The control housing at an oven's end needs a top that keeps out flour and splashes, and that a fitter can lift off. Dimensions run from the rim of the oven's own top cover sideways, from the housing's front wall backward, and from the cover's top downward. The front wall's outer face is at 0 and the back wall's at 288; both end 2 mm down and run from 1.7 to 391.7 mm sideways. The side panel's outer face is at 394.7 mm, and it ends 54.5 mm down. In the back wall are two 3.2 mm holes, 53.7 and 353.7 mm sideways, 23 mm down. The oven cover's rim is 54 mm deep, and both tops should look like one. 200 a year.

The housing is open at the top and along the upper 54 mm of its outer side, so the lid is a shallow hood with three rims: front, back and outer side. The fourth side stays open against the oven's cover, with a 0.3 mm gap. I fold it from 1 mm 304, with rims 54 mm deep to line up with the cover beside it.

Front and back rims lap over the housing walls, so splashes run down outside. The top lies 1 mm clear of the walls' upper edges. Two 4.5 mm holes in the back rim take tapping screws into the wall, and the front shows none. With those out, the lid lifts straight up. The housing is 288 mm wide over its walls, and with rims just that far apart inside, a lid folded slightly narrow would jam. So the front rim stands 0.5 mm clear of its wall, which makes 288.5 mm between the rims.

By themselves, the sheets would let splashes in at four joints. The 0.3 mm gap beside the cover faces upward, and runs on down the ends of the front and back rims, where the walls stop 1.7 mm short of the cover. The side rim ends 0.5 mm above the side panel without lapping it, the back outer corner is open by 1.4 mm, and the front one has a hole about as wide at its tip, where the bends meet. I therefore have a silicone sponge strip, 10 mm wide and 5 mm thick, glued under the top along its open edge between the walls. It stands 1.5 mm past the edge, to press on the cover's rim. Below it, 48 mm of the same strip is glued upright inside each wall, along the end near the cover, and stands 3 mm past that end. I ask the side panel's designer for a steel strip, 284 mm long, 20 mm wide and 1 mm thick, welded inside and standing 10 mm up behind the lid's rim. A rim flush with the panel would rub on that strip, so the lid's side rim stands 0.5 mm further out than the panel. Silicone, wiped flush inside and cured before the lid goes on, closes the back corner and the hole in the front one.

At the front outer corner, a 17 mm flap wraps round the edge and meets the front rim along a mitred seam. The visible vertical edge is thus a bend and needs no weld or grinding. Laser and press brake do all the lid's metalwork.

The model, in OpenSCAD:

```openscad
/*
Housing lid, in the oven's coordinates: x from its middle, y from its front, z up from its underside.

The brief's datum (cover's rim, housing's front wall, cover's top) lies at x = 626.3, y = 791, z = 528.
*/

$fn = 96;

SKIN = 1;
CLEAR_4 = 4.5;
WIDTH = 1250;
HALF = WIDTH / 2;
DEPTH = 1080;
HEIGHT = 528;
RIM = 54;
PLAY = 0.3;
BOX_X = 1021.5;  // the side rim clears the side panel's strip by 0.5
BOX_Y = 789.5;   // the front rim clears the housing's wall by 0.5
BOX_LAP = 17;
LID_HOLES = [[680, 505], [980, 505]];
eps = 0.01;

low = HEIGHT - RIM;
left = HALF + SKIN + 2 * PLAY;  // a sponge strip closes the gap beside the cover
right = BOX_X - 2 * SKIN;
front = BOX_Y + 2 * SKIN;
back = DEPTH - 2 * SKIN;
knee = BOX_X - BOX_LAP;
lap = BOX_Y + BOX_LAP;
high = HEIGHT - 3 * SKIN;

// A rectangle between two opposite corners, rounded at the top right or at both top corners.
module block(start, end, r, both) {
    size = end - start;
    translate(start)
        hull() {
            square([size.x, size.y - r]);
            translate([size.x - r, size.y - r]) circle(r);
            if (both)
                translate([r, size.y - r]) circle(r);
            else
                square([size.x - r, size.y]);
        }
}

// Bent sheet in section: the metal between an outer and an inner block, rounded at the bends.
module fold(start, end, both = false) {
    difference() {
        block(start, end, 2 * SKIN, both);
        block(
            [start.x + (both ? SKIN : -eps), start.y - eps],
            end - [SKIN, SKIN],
            SKIN,
            both
        );
    }
}

// The seam where a side flange wraps round the corner and meets the front.
module mitre(x, y, low, high) {
    knee = [x - BOX_LAP, high - BOX_LAP];
    translate([0, y + SKIN + eps, 0])
        rotate([90, 0, 0])
            linear_extrude(SKIN + 2 * eps)
                polygon([
                    [x - 2 * SKIN + eps, high - 2 * SKIN + eps],
                    knee,
                    [knee.x, low],
                    [knee.x + 0.6, low - 0.4],
                    [knee.x + 0.6, knee.y - 0.4],
                    [x - 2 * SKIN + eps, high - 3 * SKIN + eps]
                ]);
}

// top with front and back flanges
module top() {
    translate([left, 0, 0])
        rotate([90, 0, 90])
            linear_extrude(right - left)
                fold([BOX_Y, low], [DEPTH, HEIGHT], both = true);
}

// top with side flange
module side() {
    translate([0, back, 0])
        rotate([90, 0, 0])
            linear_extrude(back - front)
                fold([knee, low], [BOX_X, HEIGHT]);
}

// front wrapped round the corner
module corner() {
    translate([0, 0, low])
        linear_extrude(high - low)
            mirror([0, 1])
                fold([knee, -lap], [BOX_X, -BOX_Y]);
}

module lid_holes() {
    for (p = LID_HOLES)
        translate([p.x, DEPTH + eps, p.y])
            rotate([90, 0, 0])
                cylinder(d = CLEAR_4, h = SKIN + 2 * eps);
}

difference() {
    union() {
        top();
        side();
        corner();
    }
    mitre(BOX_X, BOX_Y, low, HEIGHT);
    lid_holes();
}
```
